One long side of a clean-room slide, 750 mm, needs closing from the base's wall up to a steel sealing strip. Heights count from the base's underside, widths from the centre plane. The wall's outer face is at 50 mm and its top at 31 mm, with M3 threads 27 mm high at 75, 275, 475 and 675 mm from one end. The strip, 75 mm wide and 0.1 mm thick, lies at 61.5 mm, held down by a magnet strip of 5 x 1.5 mm centred at 34 mm. The carriage passes over at 63 mm; its neck reaches 26 mm out. End plates screw on with M4 at 49 mm out, 57.5 mm high. A strip anchor hangs below by one M3 at each end, 43 mm out, 10 mm in, its top at 57 mm. Loads are light; surfaces are wiped down. 400 a year.

Every feature that matters runs the full length, and 400 covers use 300 m a year, so I have a 6063 section extruded and only drill, countersink and tap it.

The side wall is 2.5 mm thick and grows to 3.5 mm where it overlaps the base and takes the countersunk M3 heads. A small lip rests on top of the base's wall and sets the height. The top flange reaches in to 30 mm, 4 mm clear of the carriage's neck.

The strip lies on a ledge 0.5 mm below the top surface. The magnet groove is deep enough to put the magnet 0.4 mm under the ledge, so the strip seals on aluminium and not on the magnet. In the thick upper corner runs a 3.3 mm screw port for the end plates. It is open along one side, which spares the die a thin core. Anodising suits wiping.

The model, in build123d:

```python
"""Back cover. x counts from the outer face of a 9 mm end plate, so the cover runs from x = 9 to 759; y is the width from the centre plane, z the height over the base's underside."""

from build123d import *

CLEAR = {3: 3.4, 4: 4.5, 5: 5.5}  # ISO 273 medium
SINK = {3: 6.72, 4: 8.96}  # ISO 10642 heads
DIE_R = 0.4
BODY_L, END_T = 750, 9
BODY_X0, BODY_X1, LENGTH = END_T, END_T + BODY_L, BODY_L + 2 * END_T
BODY_H, BODY_Y, BODY_R = 62, 53.5, 4.5
WALL_Y = 50
WALL_H = 31
PORT_D, PORT_GAP, PORT_TAP = 3.3, 2, 15  # screw ports for M4
SIDE_SCREW_H, SIDE_SCREW_PITCH = 27, 200
SIDE_SCREW_X = [LENGTH / 2 + (k - 1.5) * SIDE_SCREW_PITCH for k in range(4)]
SKIRT_H = 23
COVER_T, LIP_Y, LIP_T = 2.5, 47, 2
SLOT_Y, FLANGE_H, BOSS_Y, BOSS_H = 30, 57, 46, 53.5
COVER_PORT = (BODY_Y - BODY_R, BODY_H - BODY_R)
LEDGE_H = 61.5
LEDGE_Y = 38.2
MAGNET_W, MAGNET_T, MAGNET_Y, MAGNET_H, MAGNET_PLAY = 5, 1.5, 34, 61.1, 0.1  # sunk, so that the strip lies on the ledge
CLAMP_L = 20
CORNER_SCREW_Y = 43
CLAMP_X = [BODY_X0 + CLAMP_L / 2, BODY_X1 - CLAMP_L / 2]
TRACK_H = 43.5
GROOVE_Y0, GROOVE_Y1 = (MAGNET_Y + s * (MAGNET_W / 2 + MAGNET_PLAY) for s in (-1, 1))
COVER_SECTION = [
    (WALL_Y, SKIRT_H, DIE_R), (BODY_Y, SKIRT_H, DIE_R), (BODY_Y, BODY_H, BODY_R), (LEDGE_Y, BODY_H), (LEDGE_Y, LEDGE_H),
    (GROOVE_Y1, LEDGE_H), (GROOVE_Y1, MAGNET_H - MAGNET_T), (GROOVE_Y0, MAGNET_H - MAGNET_T), (GROOVE_Y0, LEDGE_H),
    (SLOT_Y, LEDGE_H, DIE_R), (SLOT_Y, FLANGE_H, DIE_R), (BOSS_Y, FLANGE_H), (BOSS_Y, BOSS_H, DIE_R), (BODY_Y - COVER_T, BOSS_H, DIE_R),
    (BODY_Y - COVER_T, WALL_H + LIP_T, DIE_R), (LIP_Y, WALL_H + LIP_T, DIE_R), (LIP_Y, WALL_H, DIE_R), (WALL_Y, WALL_H)]


def outline(corners):
    """A face from a list of corners, rounded where a corner gives a radius."""
    with BuildSketch() as sketch:
        Polygon(*[c[:2] for c in corners], align=None)
        for u, v, radius in (c for c in corners if len(c) == 3):
            fillet(sketch.vertices().sort_by_distance((u, v, 0))[0], radius)
    return sketch.sketch


def ported(corners, ports):
    """An extruded section with open screw ports, each (u, v, the angle that it opens to)."""
    face = outline(corners)
    with BuildSketch() as sketch:
        add(face)
        for u, v, angle in ports:
            with Locations(Location((u, v), angle)):
                Circle(PORT_D / 2, mode=Mode.SUBTRACT)
                Rectangle(5, PORT_GAP, align=(Align.MIN, Align.CENTER), mode=Mode.SUBTRACT)
    return sketch.sketch


def cover_section(side):
    return ported([(side * c[0], *c[1:]) for c in COVER_SECTION], [(side * COVER_PORT[0], COVER_PORT[1], -90)])


UP = (0, 0, 0)
TO_FAR = (0, 90, 0)
TO_DRIVE = (0, -90, 0)
TO_BACK = (-90, 0, 0)
TO_FRONT = (90, 0, 0)
HANG = (Align.CENTER, Align.CENTER, Align.MAX)
X = (1, 0, 0)


def outward(side):
    return TO_BACK if side > 0 else TO_FRONT


def on(facing, points):
    return Locations(*[Location(point, facing) for point in points])


def bore(d, depth, chamfer=0):
    Cylinder(d / 2, depth, align=HANG, mode=Mode.SUBTRACT)
    if chamfer:
        Cone(d / 2, d / 2 + chamfer, chamfer, align=HANG, mode=Mode.SUBTRACT)


def countersunk(size, depth):
    bore(CLEAR[size], depth, (SINK[size] - CLEAR[size]) / 2)


side = 1
track_screws = []

with BuildPart() as cover:
    extrude(Plane.YZ.offset(BODY_X0) * cover_section(side), BODY_L, dir=X)
    with on(outward(side), [(x, side * BODY_Y, SIDE_SCREW_H) for x in SIDE_SCREW_X]):
        countersunk(3, BODY_Y - WALL_Y)
    with on(UP, [(x, side * CORNER_SCREW_Y, BODY_H) for x in CLAMP_X]):
        countersunk(3, BODY_H - FLANGE_H)
    for facing, x in ((TO_DRIVE, BODY_X0), (TO_FAR, BODY_X1)):
        with on(facing, [(x, side * COVER_PORT[0], COVER_PORT[1])]):
            bore(4, PORT_TAP)
    for x in track_screws:
        with on(outward(side), [(x, side * BODY_Y, TRACK_H)]):
            bore(CLEAR[3], COVER_T)

result = cover.part
```
